Design the suction line that takes cold refrigerant vapour from an evaporator back to the compressor. We need 1,500 a year.

Datum: cabinet centre in plan, counter for heights. The evaporator's tail is a 6 mm copper pipe that comes straight down at (−64,86) and ends at height 187. The compressor's inlet is an upright socket at (88,48), 8.1 mm in bore and 8 mm deep, with its seat at height 127. The compressor rocks on rubber mounts; the evaporator is foamed in and can't move.

Keep clear of the compressor's shell, which spans x −50 to 80 and y 20 to 124 up to height 172. A drier and its coiled capillary fill the space left of x −73, and a hot-gas pipe runs above height 224. The cabinet's floor is at 27.

One end is fixed and the other rocks, so the pipe needs length between them, and it must join a 6 mm tail to an 8 mm socket.

Copper pipe of 8 × 0.9 mm does the joining by itself. Its 6.2 mm bore slips 8 mm over the tail, and its outside fits the socket, so both joints are brazed without an adapter.

From the tail it drops to height 82, turns back up 38 mm further forward, crosses at height 187 and drops into the inlet. This U and the 152 mm crossing give about 435 mm of pipe to flex. The U is two 19 mm bends back to back, the tightest turn that one bending tool makes.

The pipe passes at least 10 mm to the left of the compressor's shell and 11 mm above it, face to face, so the shell can rock without touching.

CAD program (CadQuery, mm):

```python
"""Return pipe."""

import cadquery as cq

PANEL = 1
FOOT_L = 24
FOOT_H = FOOT_L + PANEL
CHASSIS = 2
TUB_R = 15
FLOOR_Z = FOOT_H + CHASSIS
PIPE_D = 6
BRAZE_Z = FOOT_H + 162
BRAZE_LAP = 8
COIL_R = TUB_R + PANEL + PIPE_D / 2
PASS_Y = [-28 + 2 * COIL_R * k for k in range(4)]
RETURN_AT = (-64, PASS_Y[3])
RETURN_D, RETURN_WALL, RETURN_Z, INTAKE_X, INTAKE_Z = 8, 0.9, FLOOR_Z + 55, 88, FLOOR_Z + 100
RISER_AT, INTAKE_AT = ((x, RETURN_AT[1] - 2 * COIL_R) for x in (RETURN_AT[0], INTAKE_X))
RETURN_PATH = [(*RETURN_AT, BRAZE_Z + BRAZE_LAP), (*RETURN_AT, RETURN_Z), (*RISER_AT, RETURN_Z), (*RISER_AT, BRAZE_Z),
               (*INTAKE_AT, BRAZE_Z), (*INTAKE_AT, INTAKE_Z)]

points = [cq.Vector(*p) for p in RETURN_PATH]
edges = []
here = points[0]
for corner, after in zip(points[1:], points[2:]):
    way = (corner - here).normalized()
    bend = corner - way * COIL_R
    if (bend - here).Length > 1e-6:
        edges.append(cq.Edge.makeLine(here, bend))
    here = corner + (after - corner).normalized() * COIL_R
    edges.append(cq.Edge.makeTangentArc(bend, way, here))
edges.append(cq.Edge.makeLine(here, points[-1]))
path = cq.Wire.assembleEdges(edges)

result = (
    cq.Workplane(cq.Plane(origin=RETURN_PATH[0], xDir=(1, 0, 0), normal=(0, 0, -1)))
    .circle(RETURN_D / 2)
    .circle(RETURN_D / 2 - RETURN_WALL)
    .sweep(path)
)
```
